This block carries the pivot of a sprung wheel arm under a vehicle's floor plate. The datum is the pivot axis, which runs across the vehicle, at the block's mid-length.

- The plate's underside is 13 mm above the axis. It has four M5 threads at 17 mm fore and aft and 13 mm each way along the axis, and two 4 mm dowel holes at 17 mm fore and aft, mid-length.
- A 14 mm shaft turns in two flanged bushes, one from each end: 16 mm outside, 12 mm long including a 1 mm flange.
- The arm's face and the shaft's end washer are 44.2 mm apart; leave 0.2 mm of end play in all.
- Stay within 17 mm below the axis, for ground clearance.
- A hard bump puts 75 N m on the shaft at the arm's face, lifting its far end, and about 550 N upward.
- 600 are needed a year.

Taking two 1 mm flanges and 0.2 mm of play from 44.2 mm leaves a block 42 mm long. One 16 mm bore runs right through, so both bushes line up without adjustment; each end has a 0.5 mm lead-in for pressing.

The tilting load is the hard one. The bushes' seats are 31 mm apart between centres, so 75 N m becomes up to 2.4 kN on each. At the plate, the two screws farther from the tilting edge take less than 1 kN each, which suits M5.

The body is 48 mm wide and 25 mm high, and reaches 12 mm below the axis, with 4 mm of metal under the bore. Counterbores leave 14 mm under the screw heads and hide them from the floor. Two dowel holes, 8 mm deep, square the block to the plate.

I mill it from 6061-T6 flat bar, with the bore set from the foot.

CAD program (CadQuery, mm):

```python
"""Pivot block. Both bushes sit in one bore; two dowels square it to the floor plate.

The origin is on the pivot axis at one end of the block, 21 mm from its mid-length; z runs along the axis and y points up.
"""

import cadquery as cq

FLOOR_Z = 40
LEAD_IN = 0.5
PIVOT_Z = 27
BUSH = (16, 12)
BLOCK_L, BLOCK_W, BLOCK_H, BLOCK_SCREWS, BLOCK_GRIP, BLOCK_DOWEL_DEPTH = 42, 48, 25, (34, 26), 14, 8
BAR_COUNTERBORE = 9.5
CLEARANCE = {3: 3.4, 4: 4.5, 5: 5.5, 6: 6.6}

BLOCK_TOP = FLOOR_Z - PIVOT_Z
MIDDLE = (0, BLOCK_TOP, BLOCK_L / 2)

block = (
    cq.Workplane("XZ", origin=MIDDLE)
    .rect(BLOCK_W, BLOCK_L)
    .extrude(BLOCK_H)
    .edges("|Y")
    .fillet(3)
)

# A bored seat through the block, with a lead-in at each end.
block = (
    block.faces(">Z")
    .workplane(origin=(0, 0, BLOCK_L))
    .hole(BUSH[0])
    .faces("<Z or >Z")
    .edges("%CIRCLE")
    .chamfer(LEAD_IN)
)

# Screws from below, dowels from the top.
result = (
    block.faces("<Y")
    .workplane(origin=MIDDLE)
    .rarray(*BLOCK_SCREWS, 2, 2)
    .cboreHole(CLEARANCE[5], BAR_COUNTERBORE, BLOCK_H - BLOCK_GRIP)
    .faces(">Y")
    .workplane(origin=MIDDLE)
    .rarray(BLOCK_SCREWS[0], 1, 2, 1)
    .hole(4, BLOCK_DOWEL_DEPTH)
)
```
